Fourteen rollers, 1.5 mm in diameter and 2 mm long, must be kept in place between a gripper's rail and jaw. Datum: gripper centre with jaws closed, x outward, z 0 at the ridge's middle.

The rail's 90° ridge has flanks that would meet at y 2.25; its crest is flat at y 2.4. The jaw's flanks run parallel, 1.5 mm off. Seven rollers lie on each flank, with centres from x 6.9 to 20.7, and 1.2 mm up the flank.

The jaw moves 6.35 mm out and the cage half of that. A rib in the jaw's groove ends at x 5.0 and stands out to y 1.55; beyond it is a channel 2 mm wide with its floor at y 0.8. A fixed screw head, 4.7 mm across and centred at y 4.9, faces inward at x 25.4. These two must set back any creep whenever the jaws open. Rollers may not fall out during assembly. Greased, indoors. 4,000 a year.

Fourteen slanted windows are slow to mill, and 4,000 a year pays for a mould, so the cage is PA6. It carries no grip load.

It is a V-shaped strip 17.8 mm long. Its legs are 1.2 mm thick and stay 0.15 mm clear of both raceways. The windows are 1.6 mm wide at 2.3 mm pitch, with 0.7 mm of plastic between them.

Lips narrow each window to 1.4 mm, so a 1.5 mm roller snaps in and stays. The lips on one face hold one end of the roller, and those on the other face hold the other end. That way no lip is an undercut, and the mould opens in two plain halves.

A keel 1.2 mm wide and 12 mm long stands on the back and runs in the jaw's channel, starting at x 8.3. With the jaw open, the rib is 0.125 mm from the keel and the screw head 0.125 mm from the cage's outer end. A cage that has crept is pushed back between them.

The part in CadQuery (millimetres):

```python
"""Roller cage. A V-shaped strip as it lies on the +y side, with the ridge's crest at z = 0."""

from math import sqrt
import cadquery as cq

STROKE = 6.35  # piston and each jaw
BODY_L = 50.8
RIDGE_Y, RAIL_IN = 2.25, 2.4  # where the ridge's flanks would meet, and its flat crest
ROLLER_D = 1.5
ROLLER_L = 2.0
ROLLER_PITCH, STATIONS, FIRST_ROLLER_X = 2.3, 7, 6.9
ROLLER_X = [FIRST_ROLLER_X + k * ROLLER_PITCH for k in range(STATIONS)]
ROLLER_ALONG = 1.2  # from the ridge's apex along its flank to a roller's middle
GROOVE_FLOOR_Y = 0.8
STOP_X = 5.0
STOP_Y = 1.55
CAGE_X, CAGE_L = 4.3, 17.8
CAGE_PLAY, CAGE_LEG = 0.15, 2.85  # clear of both raceways; how far a leg reaches along the flank
WINDOW_PLAY, WINDOW_MOUTH, LIP_L = 0.05, 1.4, 0.95  # a roller snaps in between its window's lips, and stays there
WINDOW_L = ROLLER_L + 2 * WINDOW_PLAY
CAGE_FLOAT = BODY_L / 2 - CAGE_X - CAGE_L - STROKE / 2  # open jaws box each cage in between rib and end screw, which sets back its creep
KEEL_X, KEEL_L, KEEL_W = STOP_X + STROKE / 2 + CAGE_FLOAT, 12.0, 1.2


def vee_point(along, off):
    """(y, z above the ridge's crest) of the point that lies so far along the ridge's upper flank, and so far off it toward the jaw."""
    return RIDGE_Y + (along - off) / sqrt(2), (along + off) / sqrt(2)


def on_flank(leg, along, off):
    """That point on the upper (1) or lower (-1) flank, as a place whose z runs along the flank."""
    y, z = vee_point(along, off)
    return cq.Location((0, y, leg * z), (1, 0, 0), 45 * leg - 90)


def cage_window():
    """The room for a roller that lies along z. The lips on one face hold one end of it and those on the other face the other, so that no lip is an undercut."""
    lip = (
        cq.Workplane("YZ")
        .polyline([(0, WINDOW_L / 2 - LIP_L), (LIP_L, WINDOW_L / 2), (0, WINDOW_L / 2)])
        .close()
        .extrude(ROLLER_PITCH, both=True)
    )
    return (
        cq.Workplane("XY")
        .box(ROLLER_D + 2 * WINDOW_PLAY, ROLLER_D, WINDOW_L)
        .cut(lip)
        .cut(lip.rotate((0, 0, 0), (1, 0, 0), 180))
        .union(cq.Workplane("XY").box(WINDOW_MOUTH, ROLLER_D, WINDOW_L))
        .union(cq.Workplane("XY").cylinder(WINDOW_L, ROLLER_D / 2 + WINDOW_PLAY))
    )


back, front = STOP_Y + CAGE_PLAY, RAIL_IN - CAGE_PLAY
rail_side, jaw_side = vee_point(CAGE_LEG, CAGE_PLAY), vee_point(CAGE_LEG, ROLLER_D - CAGE_PLAY)
cage = (
    cq.Workplane("YZ", origin=(CAGE_X, 0, 0))
    .polyline([(back, 0), (front, 0), (front, rail_side[1] - rail_side[0] + front), rail_side, jaw_side,
               (back, jaw_side[1] - jaw_side[0] + back)])
    .close()
    .extrude(CAGE_L)
)
window = cage_window().val()
for x in ROLLER_X:
    cage = cage.cut(window.moved(cq.Location((x, 0, 0)) * on_flank(1, ROLLER_ALONG, ROLLER_D / 2)))
cage = cage.mirror("XY", union=True)
keel = (
    cq.Workplane("XZ", origin=(KEEL_X + KEEL_L / 2, back, 0))
    .slot2D(KEEL_L, KEEL_W)
    .extrude(STOP_Y - GROOVE_FLOOR_Y)
)

result = cage.union(keel)
```
